- Props the free end of a cable-chain tray on a machine's beam.
- Below: the flat top of a steel box section, 76 mm wide between its rounded corners, wall 6 mm, with one M5 thread.
- Above: the tray's underside, 45 mm higher and level with it. The tray is 84 mm wide, of 1.9 mm sheet, with a 5.5 mm hole above the thread.
- The thread lies 4 mm off the box section's middle.
- Carries about 2 kg of moving chain and now and then a fitter's hand, say 200 N.
- Oil mist.
- It must not matter which way round it is fitted.
- 80 a year.

The height is given, 45 mm, so what remains is a spacer that stands firmly on one screw. A round bar does this: it has no right way round, and if the screw lets it turn, nothing changes.

At 50 mm across it supports more than half of the tray's width, which keeps the thin sheet from tipping. With its centre 4 mm off the middle it reaches 29 mm to one side, inside the 38 mm of flat steel below.

A 5.5 mm hole runs through it. One M5 × 55 screw holds tray and post together: 1.9 + 45 mm is clamped and 8 mm is left for the 6 mm wall.

Stress is no concern, as 200 N on nearly 1,940 mm² is 0.1 MPa. I turn it from 6061, which cuts quickly and weighs 0.24 kg, and anodise it against the oily air.

The model, in build123d:

```python
"""Tray post."""

from build123d import *

CLEAR = {3: 3.4, 4: 4.5, 5: 5.5, 6: 6.6, 8: 9, 10: 11, 12: 13.5, 16: 17.5}  # ISO 273 medium
BEAM_H = 250
STUB = (100, 160, 6)
TRAY_POST = 50
UP, DOWN = (Align.CENTER, Align.CENTER, Align.MIN), (Align.CENTER, Align.CENTER, Align.MAX)


def level(z):
    return Pos(0, 0, z)


def on(face, points):
    return [face * Pos(*p) for p in points]


def holes(face, points, d, depth):
    with Locations(*on(face, points)):
        Cylinder(d / 2, depth, align=DOWN, mode=Mode.SUBTRACT)


height = (BEAM_H - STUB[1]) / 2
with BuildPart() as part:
    Cylinder(TRAY_POST / 2, height, align=UP)
    holes(level(height), [(0, 0)], CLEAR[5], height)

result = part.part
```
